- Joins a 10 inch drone propeller to the top of its motor. Heights are from the motor's top face.
- Motor side: three M2 threads, equally spaced at 6.5 mm radius, for cap screws with 3.8 mm heads 2 mm high. The 4 mm shaft stands 1.5 mm proud in the middle.
- Propeller side: the hub is 15 mm across and 7 mm high. Its bore is 6 mm H7. Underneath is a recess 8 mm across and 2.5 mm deep, with two flats 6.5 mm apart.
- A 1.2 mm washer and an M5 lock nut, 6.2 mm high, clamp the hub from above.
- It turns at up to 8,000 rpm, with 0.25 N m and 13 N of lift. Propellers are changed often, in the field.
- We need 2,400 a year.

Centring, driving and clamping each get their own surface. A 5.98 mm shank centres the bore. Below it, a 7.8 mm boss with flats 6.3 mm apart turns the propeller, so the drive doesn't rely on how tight the nut is. An M5 stud clamps.

The hub rests on a 19 mm seat, 4 mm thick. The screw heads sink into 4.1 mm counterbores that reach out to 8.55 mm radius. A 17 mm seat would break open there, while 19 mm leaves nearly 1 mm of rim. The heads lie 0.5 mm below the hub. A 4.05 mm pilot hole finds the shaft.

The stud ends at 19.5 mm, about 1 mm above the nut. Its thread relief is 3.9 mm across, the weakest section under a nut that gets tightened often, so I use 7075-T6. Shank, boss and stud are turned in one chucking, then the flats and counterbores are milled.

The part in CadQuery (millimetres):

```python
"""Propeller adapter."""

import cadquery as cq

ADAPTER_FLANGE, ADAPTER_SCREW_R, ADAPTER_SCREWS, ADAPTER_COUNTERBORE = 1.5, 6.5, 3, 4.1
SEAT_D, SEAT_H = 19, 4  # carries the whole face of the propeller's hub
DRIVE_D, DRIVE_FLATS, DRIVE_H = 7.8, 6.3, 2.2  # drives the propeller by its flats
SHANK_D, SHANK_H, SHANK_LEAD = 5.98, 5.5, 0.5  # centres it
STUD_D, STUD_TOP, STUD_RELIEF_D, STUD_RELIEF_W = 5, 19.5, 3.9, 1.5
PILOT_D, PILOT_DEPTH = 4.05, 2


def half_section(points):
    """The half section (r, z) of a turned piece."""
    return cq.Workplane("XZ").polyline(points).close()


drive_top, shank_top, shank, stud = SEAT_H + DRIVE_H, SEAT_H + SHANK_H, SHANK_D / 2, STUD_D / 2
section = half_section([
    (0, PILOT_DEPTH), (PILOT_D / 2, PILOT_DEPTH), (PILOT_D / 2, 0), (SEAT_D / 2, 0), (SEAT_D / 2, SEAT_H), (DRIVE_D / 2, SEAT_H),
    (DRIVE_D / 2, drive_top - SHANK_LEAD), (DRIVE_D / 2 - SHANK_LEAD, drive_top), (shank, drive_top), (shank, shank_top - SHANK_LEAD),
    (shank - SHANK_LEAD, shank_top), (STUD_RELIEF_D / 2, shank_top), (STUD_RELIEF_D / 2, shank_top + STUD_RELIEF_W),
    (stud, shank_top + STUD_RELIEF_W), (stud, STUD_TOP - 0.6), (stud - 0.6, STUD_TOP), (0, STUD_TOP)])
seat = cq.Workplane("XY", origin=(0, 0, SEAT_H))
flats = seat.rarray(DRIVE_FLATS + 2, 1, 2, 1).rect(2, DRIVE_D).extrude(DRIVE_H)

result = (
    section.revolve(360, (0, 0), (0, 1))
    .cut(flats)
    .copyWorkplane(cq.Workplane("XY", origin=(0, 0, SEAT_H)))
    .polarArray(ADAPTER_SCREW_R, 180, 360, ADAPTER_SCREWS)
    .cboreHole(2.2, ADAPTER_COUNTERBORE, SEAT_H - ADAPTER_FLANGE)
)
```
